Each leg of a two-wheeled toy robot links the hip bolt to a stub axle 25 mm below it, both through 13.8 mm holes with parallel axes, and is clamped at both by nuts or a bolt head that bear within a 16.4 mm circle. The wheel's middle runs 17.9 mm outside the leg's outer face and carries 25 N when a child leans centrally on the toy, and up to 43 N when the child leans to one side. Other pieces of the set stand side by side with it on a 25 mm grid, the leg may be up to 4 mm thick, and the yearly need is 200,000.

The wheel hangs to one side, so the leg works in bending, with the same moment from axle to hip: 25 N × 19.9 mm to the leg's middle, 498 N mm. The weakest place is beside a hole. With a width of 23.6 mm, which leaves 1.4 mm to a neighbour on the grid, only 9.8 mm of material remains there.

The leg is 4 mm thick, the most allowed. The modulus beside the hole is about 22.7 mm³ and the stress 22 MPa at most, against about 45 MPa at yield for ABS. At 43 N it may reach 43 N × 19.9 mm / 22.7 mm³, about 38 MPa, which has to be tested. At 3.3 mm the modulus would be only about 15 mm³ and the stress at 43 N 56 MPa, 11 MPa over yield: too weak for a child who leans to one side. At 2.5 mm even 25 N would give about 58 MPa.

The hip bolt passes through both legs, so its designer is asked to make its plain shank 1.4 mm longer, and with it the bolt 40.1 mm long under the head. At 38.7 mm, which suits 3.3 mm legs, its nut would hold by less than half its thread. The axle bolts fit as they are, and carry each wheel 0.7 mm further out.

To keep the leg strong, the panels on both faces are sunk only 0.1 mm, just enough for the rim and the clamping rings to stand proud. The ends are round about the holes and both faces are alike, so one two-plate injection mould serves left and right.

CAD program (build123d, mm):

```python
"""Leg strip."""

from math import radians, tan
from build123d import *

GRID = 25
HOLE_D = 13.8
DRAFT = 0.6
STRIP_W = 23.6
STRIP_T = 4  # the most allowed; at 3.3 a child's lean to one side would take it past yield
STRIP_EDGE_R = 1.2
RIM_W = 1.9
PANEL_DEEP = 0.55
LEG_PANEL_DEEP = 0.1  # the legs carry the child's push
PANEL_SLOPE = 50  # degrees from the upright
RING_D = 16.4
HOLE_CHAMFER = 0.3


def lean(length, angle=DRAFT):
    return length * tan(radians(angle))


def section(*corners, rounds=(), plane=Plane.XZ):
    """A closed outline; rounds gives (corner number, radius)."""
    with BuildSketch(plane) as outline:
        Polygon(*corners, align=None)
        for number, radius in rounds:
            fillet(outline.vertices().sort_by_distance(Vector(corners[number]))[0], radius)
    return outline.sketch


def ring_section(plane, deep):
    """The raised ring round a strip's hole, on which the clamp bears."""
    h, top, foot = STRIP_T / 2, RING_D / 2, RING_D / 2 + lean(deep, PANEL_SLOPE)
    upright = Plane(plane.origin, x_dir=plane.x_dir, z_dir=-plane.y_dir)
    return section((0, -h), (top, -h), (foot, deep - h), (foot, h - deep), (top, h), (0, h), plane=upright)


def hole_section(plane, c):
    h, r = STRIP_T / 2, HOLE_D / 2
    upright = Plane(plane.origin, x_dir=plane.x_dir, z_dir=-plane.y_dir)
    return section((0, -h), (r + c, -h), (r, c - h), (r, h - c), (r + c, h), (0, h), plane=upright)


def strip(blank, panels, holes, deep):
    """Sinks the panels into a blank, each (face, inward), and sets in the ringed holes, each (plane, chamfer)."""
    with BuildPart() as part:
        add(blank)
        for face, inward in panels:
            extrude(face, deep, dir=inward, taper=PANEL_SLOPE, mode=Mode.SUBTRACT)
        for plane, mouth in holes:
            revolve(ring_section(plane, deep), Axis(plane.origin, plane.z_dir))
            revolve(hole_section(plane, mouth), Axis(plane.origin, plane.z_dir), mode=Mode.SUBTRACT)
    return part.part


def panel(plane, outline, side):
    """A flat outline laid on one face of a strip, looking inward."""
    face = outline.face()
    face = face if face.normal_at().Z * side < 0 else -face
    return plane.offset(side * STRIP_T / 2).location * face, plane.z_dir * -side


def flat_plate(outline, holes, deep=PANEL_DEEP):
    """outline(inset) draws the plate's edge, or with RIM_W the edge of its sunk panel."""
    with BuildPart() as blank:
        extrude(outline(0), STRIP_T / 2, both=True)
        fillet(blank.edges().group_by(Axis.Z)[0] + blank.edges().group_by(Axis.Z)[-1], STRIP_EDGE_R)
    return strip(blank.part, [panel(Plane.XY, outline(RIM_W), side) for side in (1, -1)], [(Plane((x, y, 0)), HOLE_CHAMFER) for x, y in holes], deep)


def outline(inset):
    with BuildSketch() as edge:
        with Locations((GRID / 2, 0)):
            SlotCenterToCenter(GRID, STRIP_W - 2 * inset)
    return edge.sketch

result = flat_plate(outline, [(0, 0), (GRID, 0)], LEG_PANEL_DEEP)
```
